Needed: 20,000 small buoyancy pieces a year, one for the swinging gate in the leaf basket of each pool robot. The piece helps the gate to stand up and close after the current has pushed it over.

The gate is a 1.5 mm plate, upright when shut, that turns about a level pivot in its mid-plane and opens by 70 degrees, top aft. From the pivot, in mm: its top edge is at 48 and the waterline at 30. The aft face is free from height 4 upward. When the gate lies open, that face rests on two fins, each 2.4 thick, at 45 to either side of the middle.

We want at least 0.3 N mm of closing moment with the gate upright and 1.5 N mm at 70 degrees. The piece is under water all season, in chlorine or salt.

Closed-cell foam gives lift without anything to seal, and a plain block can be cut from sheet on a steel-rule die, which costs little to make.

The block is 80 x 16 x 8 mm. It displaces 10.2 g of water and, at 0.15 g/cm³, lifts with 0.085 N. I centre it 20 mm above the pivot, so its top is at 28, just under the waterline, and all of it works.

Thickness matters for the start. Upright, the lift acts only through its distance aft of the pivot: 0.75 + 4 = 4.75 mm, which gives 0.40 N mm. A thin sheet of the same volume would have almost no lever there. At 70 degrees the lever grows to 20.4 mm and the moment to 1.7 N mm.

A length of 80 mm keeps each end more than 3 mm from the fins. The corners are rounded to 3 mm.

CAD program (build123d, mm):

```python
"""Flap float, for the gate. z = 0 is the face glued to the gate; z points aft and y down. The origin lies 20 above the pivot and 0.75 aft of it."""

from build123d import *

STRIP_L = 80
STRIP_W = 16
STRIP_T = 8
STRIP_R = 3


def plan(w, l, r=0, z=0, at=(0, 0)):
    """A level rectangle with corners r; an oblong if r is half its width."""
    with BuildSketch(Plane.XY.offset(z)) as sketch:
        with Locations(at):
            if not r:
                Rectangle(w, l)
            elif 2 * r >= min(w, l):
                SlotOverall(max(w, l), min(w, l), rotation=90 * (l > w))
            else:
                RectangleRounded(w, l, r)
    return sketch.sketch


with BuildPart() as strip:
    extrude(plan(STRIP_L, STRIP_W, STRIP_R), STRIP_T)

result = strip.part
```
